- Carries and separates a transformer's 480 V and 24 V windings and anchors four leads.
- Datum: centre of the core's middle leg, at mid-window.
- Core: leg 25.4 x 28.5 mm; windows 12.7 mm wide, 38.1 mm high. A bar 28.5 mm deep closes the top and needs guiding.
- Windings: 2,250 turns of 0.252 mm below, 130 turns of 1.012 mm above, over the enamel; 14 mm of surface between them.
- Lead eyelets, 2 mm shank: 7 mm left and right; 27.9 mm in front (480 V), 38.5 mm behind (24 V); about 19.9 mm below. Each bears 44 N downwards. The rear pair keeps 13 mm of surface from the lower winding.
- Two snap-on covers: inner top 19.05 mm above, inner floor 21.45 mm below. Catch edges on the centre line, 28 and 16.75 mm out.
- 115 °C; UL 94 V-0. 50,000 yearly.

Heat, a 44 N pull and thin walls call for glass-filled nylon, PA6-GF30 V0. Two mould halves form the winding sections, and cores from both ends form the bore.

At its middle the bore is 0.4 mm wider and deeper than the leg, and it widens with draft. At least 1 mm of wall remains round it. Two equal sections, 15.3 mm high, take 38 layers of the fine wire (9.6 mm) and 9 of the heavy (9.1 mm).

A solid divider would give too short a surface path in the windows. Two leaves with a 1 mm groove between bring it above 14 mm.

The eyelets sit on ribs below the bottom flange, in wells sunk beneath the winding. The rear ribs overhang the flange edge by 8.7 mm to the eyelet, for the 13 mm of surface. As a channel 3.6 mm high, each sees about 70 MPa at 44 N, which needs a warm pull test.

Four tabs guide the closing bar, and 0.7 mm barbs above and below hold the covers.

The model, in CadQuery:

```python
"""Bobbin."""

from math import radians, tan

import cadquery as cq

DRAFT = 0.5
SLOPE = tan(radians(DRAFT))
LEG = 12.7
STACK = 28.5
CORE_W = 6 * LEG
TONGUE = 2 * LEG
WINDOW_H = 3 * LEG
FOOT_T = 1.2
COIL_Z = FOOT_T + LEG + WINDOW_H / 2
CORE_PLAY = 0.4
BOBBIN_W, BOBBIN_D, BOBBIN_H, FLANGE, FLANGE_R = 49.6, 59.6, WINDOW_H - CORE_PLAY, 1.5, 2
TUBE_W, TUBE_D, TUBE_R = 28.5, 31.5, 1
DIVIDER, SPLIT, SPLIT_ROOT = 4.1, 1, 4.5
SECTION = (BOBBIN_H - 2 * FLANGE - DIVIDER) / 2
SECTION_Z = (SECTION + DIVIDER) / 2
BUILD, WRAP_T = 10.1, 0.2
COIL_FACE = TUBE_D / 2 + BUILD
WRAP_FACE = COIL_FACE + WRAP_T
TAB_X, TAB_W, TAB_T, TAB_H, TAB_R = 16.5, 8, 1.2, 5.7, 0.8
RECESS_X, RECESS_W, RECESS_DEEP, RECESS_ROWS = (-20, -9, -3, 3, 9, 20), 2.2, 0.5, ((18.5, 4.5), (24, 2.5))
START_W, START_SLOT = 1, 1.4  # ways out for the starts of primary and secondary
LEAD_X, FRONT_LEAD_Y, REAR_LEAD_Y, REAR_RIB_END = 7, 27.9, 38.5, 44
RIB_FROM, RIB_W, RIB_WALL, KEEL_W, WELL_Z = STACK / 2 + CORE_PLAY, 6, 1.2, 3.4, -19.9
EYELET_HOLE = 2.1
RIBS = [(-1, FRONT_LEAD_Y, BOBBIN_D / 2), (1, REAR_LEAD_Y, REAR_RIB_END)]
COVER_H = 43.5
COVER_D = 17.25
COVER_Z = 31.75
WALL = 1.5
RIM_FRONT = 5
CATCH_BAR = 1.5
CATCH_D = COVER_D - RIM_FRONT + CATCH_BAR
BARB_W, BARB_H, BARB_LAND, BARB_L, BARB_PLAY, SNAP_PLAY = 2, 0.7, 0.3, 1.5, 0.3, 0.1
KEEL_CATCH_D = 2.5  # near the tip of the tongue between two slots in the cover's floor, 12.75 mm or more from its root
KEEL_Z = COVER_Z - COVER_H / 2 + WALL + SNAP_PLAY - COIL_Z

top, edge = BOBBIN_H / 2, BOBBIN_D / 2


def half_plan(width, depth, radius):
    """Drafted outline of one half, rounded at its far corners."""
    return cq.Sketch().trapezoid(width, depth, 90 - DRAFT).vertices(">Y").fillet(radius)


def bobbin_wells():
    """Sunk below the primary: a well for each eyelet, and the channel in which the start wire runs out under a tape."""
    ways = [(side, x, RIB_W - 2 * RIB_WALL, end, WRAP_FACE) for side, _, end in RIBS for x in (-LEAD_X, LEAD_X)]
    wells = cq.Workplane()
    for side, x, width, end, start in ways + [(-1, 0, START_W, edge, TUBE_D / 2)]:
        length = end - start
        wells = wells.add(
            cq.Workplane("XZ", origin=(x, side * end, WELL_Z + BOBBIN_H / 8))
            .rect(width + 2 * SLOPE * length, BOBBIN_H / 4)
            .extrude(side * length, taper=DRAFT)
        )
    return wells


# a quarter: end flange and one leaf of the divider on the tube, bored for the EI 76.2 tongue
bobbin = (
    cq.Workplane("XY", origin=(0, edge / 2, -top))
    .placeSketch(half_plan(BOBBIN_W, edge, FLANGE_R))
    .extrude(top)
)
for z, height in ((-SECTION_Z, SECTION), (0, SPLIT)):
    bobbin = bobbin.cut(
        cq.Workplane("XZ", origin=(0, edge, z))
        .rect(CORE_W, height + 2 * SLOPE * edge)
        .extrude(edge, taper=DRAFT)
    )
for grow, height in ((0, top), (SPLIT_ROOT, SPLIT)):
    depth = TUBE_D / 2 + grow
    bobbin = bobbin.union(
        cq.Workplane("XY", origin=(0, depth / 2, -height))
        .placeSketch(half_plan(TUBE_W + 2 * grow, depth, TUBE_R + grow))
        .extrude(height)
    )
bobbin = bobbin.cut(
    cq.Workplane("XY", origin=(0, 0, -top))
    .rect(TONGUE + CORE_PLAY + BOBBIN_H * SLOPE, STACK + CORE_PLAY + BOBBIN_H * SLOPE)
    .extrude(top, taper=DRAFT)
)
bobbin = bobbin.mirror("XY", union=True)

# tabs that guide the I stack
tabs = (
    cq.Workplane("XY", origin=(0, (STACK + TAB_T) / 2 + CORE_PLAY, top))
    .pushPoints([(-TAB_X, 0), (TAB_X, 0)])
    .rect(TAB_W, TAB_T)
    .extrude(TAB_H, taper=DRAFT)
)
bobbin = bobbin.union(tabs).faces(">Z").edges("|Y").fillet(TAB_R)
for y, length in RECESS_ROWS:
    bobbin = bobbin.cut(
        cq.Workplane("XY", origin=(0, 0, top))
        .pushPoints([(x, y) for x in RECESS_X])
        .slot2D(length, RECESS_W, 90)
        .extrude(-RECESS_DEEP)
    )

# barbs for the cover, where it can give: in the middle of its rim, and on a keel over its tongue
keel_h = FLANGE / 2 - top - KEEL_Z
bobbin = bobbin.union(
    cq.Workplane("XZ", origin=(0, RIB_FROM, KEEL_Z + keel_h / 2))
    .rect(KEEL_W, keel_h)
    .extrude(RIB_FROM - edge, taper=DRAFT)
)
for depth, z, way in ((CATCH_D, top, 1), (KEEL_CATCH_D, KEEL_Z, -1)):
    catch, foot, tip = STACK / 2 + depth + BARB_PLAY, z - way * SNAP_PLAY, z + way * BARB_H
    bobbin = bobbin.union(
        cq.Workplane("YZ")
        .polyline([(catch, foot), (catch + BARB_L, foot), (catch + BARB_LAND, tip), (catch, tip)])
        .close()
        .extrude(BARB_W / 2, both=True)
    )
bobbin = bobbin.mirror("XZ", union=True)

# ribs that carry the eyelets, cored from below
rib_h = FLANGE - top - SLOPE * RIB_FROM - KEEL_Z
for side, _, end in RIBS:
    bobbin = bobbin.union(
        cq.Workplane("XZ", origin=(0, side * RIB_FROM, KEEL_Z + rib_h / 2))
        .pushPoints([(-LEAD_X, 0), (LEAD_X, 0)])
        .rect(RIB_W, rib_h)
        .extrude(side * (RIB_FROM - end), taper=DRAFT)
    )
bobbin = bobbin.cut(
    cq.Workplane("XY", origin=(0, 0, -top))
    .rarray(2 * LEAD_X, RIB_FROM + WRAP_FACE, 2, 2)
    .rect(RIB_W - 2 * RIB_WALL, WRAP_FACE - RIB_FROM - 2 * RIB_WALL)
    .extrude(KEEL_Z + top)
)
bobbin = bobbin.cut(bobbin_wells())
for side, y, end in RIBS:
    bobbin = bobbin.cut(
        cq.Workplane("XY", origin=(0, side * y, WELL_Z + SLOPE * (end - y)))
        .pushPoints([(LEAD_X, 0), (-LEAD_X, 0)])
        .circle(EYELET_HOLE / 2)
        .extrude(FLANGE, both=True)
    )

# the secondary's start lies in a slot of the top flange
bobbin = bobbin.cut(
    cq.Workplane("XY", origin=((RECESS_X[3] + RECESS_X[4]) / 2, edge, top))
    .slot2D(BOBBIN_D - TUBE_D, START_SLOT, 90)
    .extrude(-FLANGE)
)

result = bobbin
```
